Forty of these are needed a year, four to a vehicle. They hold a camera head's mounting ring 30 mm above two flat bars.

The bars are 25 mm wide and 8 mm thick, and the ring is 5 mm thick. Seen from the ring's centre, the four places are 85 mm fore and aft and 96 mm to each side; bars and ring have 6.6 mm holes there. An M6 screw from below reaches 12 mm past the bar, and one from above reaches 11 mm past the ring. On each bar, 20 mm inboard of each place, stands a screw head 8.5 mm across.

When the vehicle jolts, the head tries to tip, and each place is pushed or pulled with up to 0.5 kN. The ring must sit level. The parts are in view and get wet.

Both screws lie on one axis, so the simplest piece is a round bar with an M6 thread right through. The screws use 12 and 11 mm of it, about two diameters each, which suits aluminium. In a length of 30 mm their ends stay 7 mm apart and cannot meet.

I choose 16 mm bar in 6061-T6. It stands within the 25 mm width of the flat bar and passes the neighbouring screw head with almost 8 mm to spare. Around the thread 173 mm² of metal is left, so 0.5 kN makes only 3 MPa. The diameter serves instead for a broad, steady seat under the ring.

The work is short: saw the bar a little long, face one end in the lathe, drill 5 mm and tap M6 right through, then turn the piece round and face it to length. A sawn end alone is too rough and out of square for a steady seat. The four should be faced to length at one stop setting, since their equal length keeps the ring level. Black anodising protects them and suits a part in view.

The model, in CadQuery:

```python
"""Pillar."""

import cadquery as cq

PILLAR_D = 16
PILLAR_H = 30

bore = 6
outside = PILLAR_D
height = PILLAR_H

ring = cq.Workplane("XY").circle(outside / 2).circle(bore / 2).extrude(height)

result = ring
```
